When an artificial hand closes, its thumb must be in place before the fingers arrive and then stand still, and this lever draws the thumb's tendon to do so. It turns on a 5 mm post; from the post's axis (x toward the wrist, y toward the little finger, heights above the hand's middle plane, mm), a 4 mm pin on the finger drive starts at (16, 3) and moves 15 mm along x, and both post and pin reach up to 9 mm from a floor at 5.2 mm. A cover at 9.2 mm keeps the lever on its post; it has deeper room where the tendon comes in and is fastened, and is taken off to adjust it. The tendon, 1 mm thick and loaded with 30 N, comes from the -y side at x = 22, height 10 mm. It must be drawn 3.8 mm in about the first 7 mm of the pin's travel, then held without taking force from the fingers, and its length must be adjustable by 3 mm either way by hand. Forty hands are built each year.

A draw of 3.8 mm at 22 mm from the post is a swing of 10 degrees. A slot 4.4 mm wide turns the pin's straight travel into that swing. Its first part is a ramp, used up after about 7 mm. The rest is straight, and once the lever has swung it lies along the pin's path. The tendon's 30 N then presses square on the slot's side, so apart from friction nothing is taken from the fingers. A 6 mm radius joins the two parts.

The lever is a PETG plate 3.7 mm thick, printed flat on its underside so that the slot's flanks come out as smooth walls. About 2.8 mm of plastic surrounds the slot's far end.

At x = 22 a boss 7.4 mm across and 10 mm long carries the tendon at its height of 10 mm. An M3 insert in its far end takes a hollow adjusting screw, through which the tendon runs, so its length can be set by turning.

The part in CadQuery (millimetres):

```python
"""Thumb rocker. The ramp of its slot draws 3.8 mm of the thumb's tendon in the pin's first 7 mm, well before the fingers arrive. The dwell then keeps the thumb there, and takes no pull from the fingers."""

import math
import cadquery as cq

GAP = 0.3  # sliding clearance of prints, a side
PIN_D = 4
WRIST_Z = -6
CARRIAGE_AT = -271
CARRIAGE_ROOM = 18
ROCKER_AT, ROCKER_Y, ROCKER_POST, ROCKER_SWING, ROCKER_WALL, RAMP, RAMP_BEND = (-287, -3), (5.3, 9), 5, 10, 3, 6, 6  # RAMP: the pin's travel as far as the slot's bend
ROCKER_ARM = 22
ROCKER_BOSS = (7, 17)
ROCKER_BOSS_D = 7.4
THUMB_LINE_Y = 10
INSERTS = {3: 4, 4: 6, 5: 6}  # heat-set inserts: length; the hole is d + 1


def cam_path():
    """The way of the pin as the rocker sees it: a ramp, and then a dwell that lies along the pin's travel once the rocker has swung."""
    x, y = CARRIAGE_AT - ROCKER_AT[0], ROCKER_AT[1] - WRIST_Z
    c, s = math.cos(math.radians(ROCKER_SWING)), math.sin(math.radians(ROCKER_SWING))
    return [(x, y), *(((x + travel) * c + y * s, y * c - (x + travel) * s) for travel in (RAMP, CARRIAGE_ROOM + GAP))]


def rocker_outline():
    return (
        cq.Sketch()
        .arc((0, 0), ROCKER_POST / 2 + ROCKER_WALL - 0.6, 0, 360)
        .arc(cam_path()[-1], PIN_D / 2 + ROCKER_WALL, 0, 360)
        .segment((ROCKER_ARM - ROCKER_BOSS_D / 2, ROCKER_BOSS[1]), (ROCKER_ARM + ROCKER_BOSS_D / 2, ROCKER_BOSS[1]))
        .hull()
    )


low, high = ROCKER_Y
rocker = cq.Workplane("XY", origin=(0, 0, low)).placeSketch(rocker_outline()).extrude(high - low)

boss = (  # boss of the adjuster
    cq.Workplane("XZ", origin=(ROCKER_ARM, ROCKER_BOSS[0], 0))
    .moveTo(-ROCKER_BOSS_D / 2, low)
    .lineTo(-ROCKER_BOSS_D / 2, THUMB_LINE_Y)
    .threePointArc((0, THUMB_LINE_Y + ROCKER_BOSS_D / 2), (ROCKER_BOSS_D / 2, THUMB_LINE_Y))
    .lineTo(ROCKER_BOSS_D / 2, low)
    .close()
    .extrude(ROCKER_BOSS[0] - ROCKER_BOSS[1])
)

path = cq.Wire.makePolygon([cq.Vector(x, y - 0.1, 0) for x, y in cam_path()]).fillet(RAMP_BEND)
slot = cq.Workplane("XY").add(path).toPending().offset2D(PIN_D / 2 + 0.2).extrude(high)
post_hole = cq.Workplane("XY").circle(ROCKER_POST / 2 + 0.2).extrude(high)

result = (
    rocker.union(boss)
    .cut(slot)
    .cut(post_hole)
    .copyWorkplane(cq.Workplane("ZX", origin=(ROCKER_ARM, ROCKER_BOSS[1], THUMB_LINE_Y)))
    .cboreHole(3 + 0.4, 3 + 1, INSERTS[3], ROCKER_BOSS[1] - ROCKER_BOSS[0])  # the seat of a heat-set insert, with room for the screw's tip
)
```
